This cover closes a clear electronics case, 220 mm wide and 120 high, and comes off forward for service. The rest of the case is a cemented box of 3 mm sheet, whose joints it must not strain. From the middle of the front, top and floor each reach forward with two fingers 30 mm wide at x = ±50. Each side wall has two fingers 30 mm high at z = ±30 and one 11 mm high at its lower corner. On its way off, the cover must pass two fixed lips, 10 mm high, that stand from x = ±107 outward at the bottom. It carries four blocks, 8 mm thick, at x = ±70, each with a tab 4 mm high and 3 long, centred at z = -51 and 50.5. The lower two stand on the case's floor and are screwed to it. The upper two stay 0.5 mm below the top, each held by a screw whose sleeve stands loose in the top. The boards inside should stay visible. Ten are needed a year, and they bear only handling.

The cover has to look like the rest of the case and come off without force. I laser-cut it from the same clear 3 mm acrylic, flat and without a bend; at ten a year nothing needs tooling.

Its edge is notched for the box's fingers, but loosely. The notches for top and floor are 31 mm wide and 3.5 deep, with 0.5 mm all round. Those for the side walls are 31.4 mm high and 3.3 deep. The cover therefore stands on the box only by its two lower blocks and can't wedge the cemented joints apart.

Each lower corner is cut away by 3.4 x 11.5 mm. That takes the side wall's short finger, and it lets the cover pass the fixed lips with 0.4 mm to the side.

Four slots of 9.4 x 4.2 mm take the blocks' tabs, which are cemented in. They are looser across the blocks' thickness, because sheet varies more than a cut edge. Cast 8 mm sheet may be up to 9.2 mm thick, and its tabs would be 0.6 mm too thick for slots of 8.6 mm. At 9.4 mm the slots take even that sheet with 0.2 mm to spare, so none needs measuring. A tab of just 8 mm has 0.7 mm free on each side, so each block is centred in its slot while the cement sets, which keeps its screw hole at x = ±70. The cement holds on the tab's upper and lower edges, where the slot has only 0.2 mm of play.

CAD program (build123d, mm):

```python
"""Case front, drawn flat about its middle: the brief's z is Y here, and the inner face lies at Z = 0.
CASE_Z, CASE_MID and the blocks' seats are heights above the bench."""

from build123d import *

DECK_T = 8
PITCH = 35
BRACKET_LIP = 10
CASE_W, CASE_H, CASE_Z, CASE_T, CASE_FRONT = 220, 120, 428, 3, -31
CASE_MID = CASE_Z + CASE_H / 2
FINGER = 30
FINGER_PLAY = 0.4
FINGER_X, FINGER_Z = 50, 30
LIP_FINGER = BRACKET_LIP + 1  # fills the notch by which the front passes a bracket's lip
COVER_PLAY, COVER_LIFT = 0.3, 0.5  # to each side; above and below the notches, and over the upper blocks
BLOCK_X = 2 * PITCH  # from the cover's middle to the blocks and their screws
BLOCK_H = 8
BLOCK_SCREW = 6
TAB_H, TAB_PLAY = 4, (1.4, 0.2)  # each block is cemented into a slot of the front: play across the sheet, which may be 1.2 too thick, and between its cut edges
BLOCK_Y = CASE_FRONT + CASE_T + BLOCK_SCREW
CUT = Mode.SUBTRACT


def case_face(fingers, wide, across=0, up=0):
    """Outline of the back or the front, notched for the fingers of the walls; `fingers` are the places of those of top and floor.
    `across` and `up` are the play each way of a face that isn't cemented."""
    with BuildSketch() as face:
        Rectangle(CASE_W, CASE_H)
        with Locations(*[(x, sz * CASE_H / 2) for x in fingers for sz in (-1, 1)]):
            Rectangle(wide + FINGER_PLAY + 2 * across, 2 * (CASE_T + up), mode=CUT)
        with GridLocations(CASE_W, 2 * FINGER_Z, 2, 2):
            Rectangle(2 * (CASE_T + across), FINGER + FINGER_PLAY + 2 * up, mode=CUT)
    return face.sketch


FRONT_FINGERS = (-FINGER_X, FINGER_X)
COVER_SCREWS = [(sx * BLOCK_X, BLOCK_Y) for sx in (-1, 1)]
BLOCK_SEATS = [(CASE_Z + CASE_T, 1), (CASE_Z + CASE_H - CASE_T - COVER_LIFT, -1)]  # height of the lower and the upper blocks' seat, and the way inward

with BuildPart() as front:
    with BuildSketch():
        add(case_face(FRONT_FINGERS, FINGER, COVER_PLAY, COVER_LIFT))
        with Locations(*[(sx * CASE_W / 2, -CASE_H / 2) for sx in (-1, 1)]):
            Rectangle(2 * (CASE_T + FINGER_PLAY), 2 * (LIP_FINGER + COVER_LIFT), mode=CUT)
        with Locations(*[(x, z + way * (BLOCK_H - TAB_H / 2) - CASE_MID) for x, _ in COVER_SCREWS for z, way in BLOCK_SEATS]):
            Rectangle(DECK_T + TAB_PLAY[0], TAB_H + TAB_PLAY[1], mode=CUT)
    extrude(amount=CASE_T)

result = front.part
```
